Two gears in a robot's wrist are too far apart to mesh, and an intermediate gear must join them.

- The driving gear has 36 teeth and lies 51.75 mm to one side; the driven gear has 24 teeth and lies 42.75 mm to the other, on the same line. Both are module 1.5 with 20° flanks.
- Their teeth run from 3 to 15 mm above the housing's face.
- The gear turns on a 12 x 28 x 8 ball bearing that a fixed stud holds from 7 to 15 mm above that face. Between face and bearing the stud is 16 mm in diameter. The bearing's outer ring is solid from 20.8 mm diameter outward.
- At peak each mesh carries about 740 N, in the same direction, and reverses. Speed reaches 2730 rpm.
- Lash in this train shows at the tool. Lubrication is grease.
- Yearly need: 300.

Both centre distances leave the same pitch radius, 24.75 mm, so the gear has 33 teeth. It passes torque from rim to rim and needs no hub or key, only a ring of teeth round its bearing.

The ring is as wide as its mates, 12 mm, and flat on both sides. From the outer face a seat 8 mm deep takes the bearing. It is 0.012 mm under 28 mm, so the outer ring is pressed in and can't creep under the 1.5 kN that the two meshes put on it together. A 4 mm lip with a 24 mm bore remains behind it. That gives the outer ring a shoulder 1.5 mm wide, beside the lip's 0.5 mm chamfer, and stays clear of the inner ring and the stud.

Between seat and tooth roots there are 8.9 mm of metal, ample for a press fit in a hardened gear. The piece is turned and hobbed from 16MnCr5 and case-hardened; seat and flanks are then ground, with each tooth thinned by 0.03 mm.

The part in CadQuery (millimetres):

```python
"""Idler. Z runs along its axis, away from the housing, whose face lies at z = 72."""

import math
import cadquery as cq

EDGE = 0.5  # chamfer on turned corners
TIGHT = 0.012
BACKLASH = 0.02

MODULE, TEETH, START, END = 1.5, 33, 75, 87
RADIUS = MODULE * TEETH / 2
TIP = MODULE * (TEETH + 2)

IDLER_BEARING = (12, 28, 8)
IDLER_BEARING_AT = END - IDLER_BEARING[2]


def polar(radius, angle):
    return radius * math.cos(math.radians(angle)), radius * math.sin(math.radians(angle))


def evenly(count, first=0):
    return [first + 360 * k / count for k in range(count)]


def half_tooth(radius, pitch_radius, module, backlash):
    """Half the angle that a 20 degree involute tooth covers at a radius."""
    base = pitch_radius * math.cos(math.radians(20))

    def involute(r):
        a = math.acos(min(1, base / r))
        return math.tan(a) - a

    return math.degrees((math.pi * module / 2 - backlash) / 2 / pitch_radius + involute(pitch_radius) - involute(radius))


def toothed(module, teeth, start, end):
    """A toothed bar whose tips stand clear of the blank."""
    radius = module * teeth / 2
    root, tip = radius - 1.25 * module, radius + 1.02 * module
    foot = max(radius * math.cos(math.radians(20)), radius - 0.9 * module)
    middle = (foot + tip) / 2

    def half(r):
        """Half the angle of the gap between two teeth at a radius."""
        return 180 / teeth - half_tooth(r, radius, module, BACKLASH * module)

    floor = max(half(foot) - math.degrees(0.16 * module / root), 0.1)
    outline = cq.Workplane("XY", origin=(0, 0, start)).moveTo(*polar(tip + module, 0))
    for angle in evenly(teeth, 180 / teeth):
        outline = (
            outline.lineTo(*polar(tip, angle - half(tip)))
            .threePointArc(polar(middle, angle - half(middle)), polar(foot, angle - half(foot)))
            .lineTo(*polar(root, angle - floor))
            .lineTo(*polar(root, angle + floor))
            .lineTo(*polar(foot, angle + half(foot)))
            .threePointArc(polar(middle, angle + half(middle)), polar(tip, angle + half(tip)))
            .lineTo(*polar(tip + module, angle + 180 / teeth))
        )
    return outline.close().extrude(end - start)


outer = TIP / 2
bore = 24 / 2
seat = (IDLER_BEARING[1] - TIGHT) / 2

# Corners (radius, level) of the turned blank
blank = (
    cq.Workplane("XZ")
    .polyline([
        (bore + EDGE, START),
        (outer - EDGE, START),
        (outer, START + EDGE),
        (outer, END - EDGE),
        (outer - EDGE, END),
        (seat + EDGE, END),
        (seat, END - EDGE),
        (seat, IDLER_BEARING_AT),
        (bore + EDGE, IDLER_BEARING_AT),
        (bore, IDLER_BEARING_AT - EDGE),
        (bore, START + EDGE),
    ])
    .close()
    .revolve(360, (0, 0), (0, 1))
)

result = blank.intersect(toothed(MODULE, TEETH, START, END))
```
